One of these joins each motor of a hexacopter to its arm, so 1,800 a year. Datum: the motor's axis and seat face, x pointing outward.

The arm tube, 40 mm outside and 39 mm inside, ends at x = -61.2, z = -7.7 and rises toward the motor at 23 degrees. An M3 screw passes its underside 11 mm from the end. The motor is fixed by four M4 screws from below on a 36 mm circle, at 45 degrees. A speed controller hangs from two M3 studs at (2, ±13), and a plastic fairing from two M3 screws at (-28, ±12). The fairing's neck, 37.6 mm inside, is glued on just beyond the tube.

Power leads come out of the tube with a 15.5 x 8.2 mm plug already on. Loads are 60 N upward and 3 N m of hub moment. The motor turns 2.3 mm inside the fairing, so stiffness counts. Rain and wash get into the fairing; a slit foam seal 4 mm thick, glued round the leads in the mount's bore, keeps them out of the arm.

The load has to turn from a sloping tube to a level motor seat, and a hollow must stay open for the leads. Milled from solid, most of the block would be chips; at 1,800 a year an investment casting in A356 gives plug, shelf and gusset in one piece.

The plug is 38.6 mm across and goes 22 mm into the tube with epoxy, plus the cross screw. Its 34 mm bore lets the cable plug through. A neck of 37 mm stands out 12 mm for the fairing.

The shelf is 34 mm wide and 4 mm thick. At its root, 50 mm from the motor's axis, it sees 60 x 0.05 + 3 = 6 N m. Alone it would bear 6,000 / 91 = 66 MPa. A 3 mm gusset below adds stiffness; it stands 5 mm off centre so that the plug passes. I estimate 0.1 mm of movement at the motor's rim, to be tested.

Only the motor's face is milled. Its holes are cut in the same set-up. The cross screw's hole, in the plug's underside, takes a second one.

The part in FreeCAD (millimetres):

```python
"""Motor mount. x and y are counted from the motor's axis, but z from the axis of the arm's inner end: the motor's seat face lies at z = 86.2."""

import math
import FreeCAD as App
import Part
from FreeCAD import Vector

WHEELBASE = 1600
BOND = 0.2  # epoxy line
LEAD_IN = 0.5
CLEAR = {2.5: 2.9, 3: 3.4, 4: 4.5}  # clearance holes by thread
ARM_D, ARM_WALL = 40, 0.5
ARM_KNEE, ARM_BEND_R, ARM_RISE, ARM_TIP = 383, 840, 23, 30
POD_X = WHEELBASE / 2
POD_BOTTOM = 56
POD_WALL, POD_BOND = 1.2, 0.3  # a moulding of its own, bonded flush to the tube's end
NECK_L, MOUNT_SEAT_L, MOUNT_BORE, MOUNT_WEB, MOUNT_SCREW_Z = 12, 22, 34, 6, -11
SHELF_W, SHELF_T, SHELF_END, SHELF_CORNER = 34, 4, 19, 5  # the shelf passes through the pod's neck
GUSSET_T, GUSSET_TOE, GUSSET_R, GUSSET_Y = 3, 1.5, 1, -5  # it stands aside, so that the controller's plug passes the neck with its leads on
SHELF_WINDOW_D = 14
POD_POSTS = ((-28, -12), (-28, 12))
POD_POST_L = 25
ARM_SEAT_D = ARM_D - 2 * (ARM_WALL + BOND)
NECK_SEAT_D = ARM_D - 2 * (POD_WALL + POD_BOND)
MOTOR_CIRCLE = 36
ESC_X = 2
ESC_HOLES = ((0, -13), (0, 13))
SHELF_Z = POD_BOTTOM + POD_WALL + POD_POST_L
MOTOR_Z = SHELF_Z + SHELF_T


def polar(radius, angle):
    return radius * math.cos(math.radians(angle)), radius * math.sin(math.radians(angle))


def on_circle(diameter, count=4, start=45):
    return [polar(diameter / 2, start + 360 / count * k) for k in range(count)]


bow_x, bow_z = polar(ARM_BEND_R, ARM_RISE - 90)
tip_x, tip_z = polar(ARM_TIP, ARM_RISE)
ARM_END = Vector(ARM_KNEE + bow_x + tip_x, 0, ARM_BEND_R + bow_z + tip_z)
NECK = App.Placement(ARM_END - Vector(POD_X, 0, 0), App.Rotation(Vector(0, 1, 0), 90 - ARM_RISE))
MOUNT_SCREW = NECK * App.Placement(Vector(ARM_D / 2, 0, MOUNT_SCREW_Z), App.Rotation(Vector(0, 1, 0), 90))
ESC_POSTS = [(ESC_X + x, y) for x, y in ESC_HOLES]


def half_section(*points):
    """A turned piece's half section as (r, z)."""
    corners = [Vector(r, 0, z) for r, z in points]
    return Part.Face(Part.makePolygon(corners + corners[:1]))


def mount_blank():
    """A hollow plug for the arm's tip, and a shelf on a gusset for the motor."""
    seat, neck, bore, c = ARM_SEAT_D / 2, NECK_SEAT_D / 2, MOUNT_BORE / 2, LEAD_IN
    start = NECK.Base.x
    heel = NECK.multVec(Vector(math.sqrt(neck**2 - (GUSSET_T / 2 - GUSSET_Y) ** 2) - BOND, 0, NECK_L - MOUNT_WEB))
    toe = heel.x + (SHELF_Z - GUSSET_TOE - heel.z) / math.tan(math.radians(ARM_RISE))

    shelf = Part.makeBox(SHELF_END - start, SHELF_W, SHELF_T, Vector(start, -SHELF_W / 2, SHELF_Z))
    corners = [e for e in shelf.Edges
               if abs(e.CenterOfMass.x - SHELF_END) < 0.01
               and abs(e.CenterOfMass.z - SHELF_Z - SHELF_T / 2) < 0.01]
    shelf = shelf.makeFillet(SHELF_CORNER, corners)

    y = GUSSET_Y - GUSSET_T / 2
    profile = Part.makePolygon([
        Vector(heel.x, y, heel.z),
        Vector(toe, y, SHELF_Z - GUSSET_TOE),
        Vector(toe, y, SHELF_Z),
        Vector(start, y, SHELF_Z),
        Vector(heel.x, y, heel.z)])
    gusset = Part.Face(profile).extrude(Vector(0, GUSSET_T, 0))
    mount = shelf.fuse(gusset).removeSplitter()

    arm_side = Part.makeCylinder(ARM_D, ARM_D, Vector(0, 0, NECK_L - MOUNT_WEB - ARM_D))
    mount = mount.cut(arm_side.transformed(NECK.toMatrix()))

    # the gusset's two long edges under the shelf
    roots = [e for e in mount.Edges
             if abs(e.CenterOfMass.z - SHELF_Z) < 0.01
             and abs(abs(e.CenterOfMass.y - GUSSET_Y) - GUSSET_T / 2) < 0.01]
    mount = mount.makeFillet(GUSSET_R, roots)

    plug = half_section(
        (bore, -MOUNT_SEAT_L), (seat - c, -MOUNT_SEAT_L), (seat, 2 * c - MOUNT_SEAT_L), (seat, 0),
        (neck, 0), (neck, NECK_L), (bore, NECK_L)).revolve(Vector(0, 0, 0), Vector(0, 0, 1), 360)
    return mount.fuse(plug.transformed(NECK.toMatrix())).removeSplitter()


blank = mount_blank()
holes = []
for points, d in ((on_circle(MOTOR_CIRCLE), CLEAR[4]), (POD_POSTS, CLEAR[3]), (ESC_POSTS, 3), ([(0, 0)], SHELF_WINDOW_D)):
    for x, y in points:
        holes.append(Part.makeCylinder(d / 2, SHELF_T, Vector(x, y, SHELF_Z)))
screw_hole = Part.makeCylinder(3 / 2, ARM_D / 4, Vector(0, 0, 0), Vector(0, 0, -1))
holes.append(screw_hole.transformed(MOUNT_SCREW.toMatrix()))

result = blank.cut(holes)
Part.show(result)
```
